Fifteen of these are needed a year, three to a frame.

- Each holds two 3 mm plates parallel, 168 mm apart face to face, in a small surgical robot.
- An M3 × 10 countersunk screw comes through each plate on the column's axis, and reaches 7 mm past the plate's inner face.
- A hand may press on the frame with 100 N. At the plate's edge, one column can take more than that, so count on 200 N.
- A carriage runs up and down between the plates. Its nearest corner passes 3.5 mm from the column's axis.
- The frame is wiped down and draped, not sterilised.

The passing carriage sets the thickness. A 6 mm bar leaves 0.5 mm beside it, and is a stock size of bright bar that needs no turning on the outside.

Stiffness is ample. With pinned ends, π²EI/L² = 9.87 × 193,000 × 63.6 / 168² = 4.3 kN, against 200 N.

Stainless 303 cuts and taps cleanly and bears wiping without a coating. The bar is faced to 168 mm, which is the one length that matters, since three columns set how parallel the plates lie. Each end has an M3 thread 8 mm deep, 1 mm more than the screw reaches, and the tap drill runs 1.5 mm further for chips. A 0.3 mm chamfer keeps the end faces flat on the plates.

The part in CadQuery (millimetres):

```python
"""Column."""

import cadquery as cq

EDGE = 0.3
COLUMN_D, COLUMN_L, COLUMN_TAP = 6, 168, 8
PITCH = {1.6: 0.35, 2: 0.4, 2.5: 0.45, 3: 0.5}


def tapped(workplane, size, depth):
    """A blind thread, and the tap drill's hole three pitches past it."""
    return workplane.cboreHole(size - PITCH[size], size, depth, depth + 3 * PITCH[size])


column = cq.Workplane("XY").circle(COLUMN_D / 2).extrude(COLUMN_L).edges("%CIRCLE").chamfer(EDGE)
for end in ("<Z", ">Z"):
    column = tapped(column.faces(end).workplane(origin=(0, 0, 0)), 3, COLUMN_TAP)

result = column
```
